Design the gear that links the last two stages of a small plastic gear drive, reducing 2:1 at its input and 4:1 at its output. It spins freely on a fixed 2 mm steel pin. Both mates are nylon, module 0.5, on a common axis 11.25 mm away: a 15-tooth pinion (20 degrees, profile shift 0.5) reaching from 0.8 to 4.6 mm above the housing's joint plane, and a 36-tooth wheel (25 degrees, profile shift -0.3) from 4.7 to 8.1 mm. Along the pin there is room from 2.9 to 8.3 mm. If the vehicle's wheel jams, the 36-tooth wheel pushes back with 14 N at its pitch circle; normal speed is about 570 rpm, in grease. 8,000 a year.

The ratios and the centre distance fix the tooth counts: 30 for the wheel and 9 for the pinion, since 0.5 x (15 + 30) / 2 and 0.5 x (9 + 36) / 2 are both 11.25 mm. I mould the two in one piece, so no joint has to carry the torque. Acetal runs well against the nylon mates and on steel.

Nine teeth is few. At 25 degrees undercut starts below 2 / sin² 25 = 11.2 teeth, and a profile shift of 0.2 cures it; I use 0.3. The roots are fully rounded. A jammed wheel bends these teeth with an estimated 28 MPa, to be tested.

The wheel is only 1.5 mm thick, since its mesh carries less force. It ends at 4.5 mm, 0.2 mm short of the large wheel that overlaps it. The pinion runs on to 8.15 mm, to use the mate's full width. Its upper end is chamfered to slide into mesh at assembly. The bore is 2.08 mm, with a lead-in.

The model, in build123d:

```python
"""Transfer gear."""

from math import acos, cos, pi, radians, sin, tan
from build123d import *

SIDES = (1, -1)
MODULE = 0.5
PRESSURE_ANGLE = 20
BACKLASH = 0.03
SMALL_PINION = (9, 0.3, 2.84, 1.76, 25)  # teeth, profile shift, tip radius, root radius, pressure angle; a jammed wheel bends these teeth with an estimated 28 MPa
TRANSFER_WHEEL = (30, -0.5, 7.72, 6.65)
PIN_D = 2
TRANSFER_Z = (3, 4.5, 8.15)
PIN_PLAY = 0.08
LEAD_IN = 0.3  # on the bore and the upper ends of the pinion's teeth, which slide into mesh


def half_tooth(r, teeth, shift, tip, root, pressure_angle=PRESSURE_ANGLE):
    """The angle from a tooth's middle to its flank at radius r: an involute, and radial under the base circle."""
    angle, pitch, involute = radians(pressure_angle), MODULE * teeth / 2, lambda a: tan(a) - a
    thick = MODULE * (pi / 2 + 2 * shift * tan(angle)) - BACKLASH
    return thick / (2 * pitch) + involute(angle) - involute(acos(min(pitch * cos(angle) / r, 1)))


def base_radius(teeth, shift, tip, root, pressure_angle=PRESSURE_ANGLE):
    return MODULE * teeth / 2 * cos(radians(pressure_angle))


def gear_outline(gear):
    """Teeth with fully rounded roots, the first on +x."""
    teeth, _, tip, root = gear[:4]
    half = lambda r: half_tooth(r, *gear)
    foot = root * (1 + pi / teeth - half(root))  # where the root's round meets the flank
    start = max(base_radius(*gear), foot)
    edges = []
    for k in range(teeth):
        at = lambda r, off: Vector(r * cos(2 * pi * k / teeth + off), r * sin(2 * pi * k / teeth + off))
        for s in SIDES:
            edges.append(Edge.make_three_point_arc(*[at(r, s * half(r)) for r in (start, (start + tip) / 2, tip)]))
            if start > foot:
                edges.append(Edge.make_line(at(foot, s * half(foot)), at(start, s * half(start))))
        edges.append(Edge.make_three_point_arc(at(tip, -half(tip)), at(tip, 0), at(tip, half(tip))))
        edges.append(Edge.make_three_point_arc(at(foot, half(foot)), at(root, pi / teeth), at(foot, 2 * pi / teeth - half(foot))))
    return Face(Wire(edges))


def toothed(gear, z0, z1):
    return Solid.extrude(Pos(0, 0, z0) * gear_outline(gear), (0, 0, z1 - z0))


def pinion_teeth(gear, z0, z1):
    """The teeth's upper ends are chamfered, as they slide into mesh."""
    tip = gear[2]
    with BuildPart() as pinion:
        add(toothed(gear, z0, z1))
        with BuildSketch(Plane.XZ):
            Polygon((tip - LEAD_IN, z1), (tip + LEAD_IN, z1 - 2 * LEAD_IN), (tip + LEAD_IN, z1), align=None)
        revolve(axis=Axis.Z, mode=Mode.SUBTRACT)
    return pinion.part


def bore(d, mouth, end, draft=0):
    """A hole along z with a lead-in at its mouth; it has the size d at its end."""
    way = 1 if end > mouth else -1
    r = d / 2 + abs(end - mouth) * tan(radians(draft))
    with BuildPart() as hole:
        with BuildSketch(Plane.XZ):
            Polygon((0, mouth), (r + LEAD_IN * tan(radians(30)), mouth), (r, mouth + way * LEAD_IN), (d / 2, end), (0, end), align=None)
        revolve(axis=Axis.Z)
    return hole.part


under, face, top = TRANSFER_Z
with BuildPart() as gear:
    add(toothed(TRANSFER_WHEEL, under, face))
    add(pinion_teeth(SMALL_PINION, face, top))
    add(bore(PIN_D + PIN_PLAY, top, under), mode=Mode.SUBTRACT)

result = gear.part
```
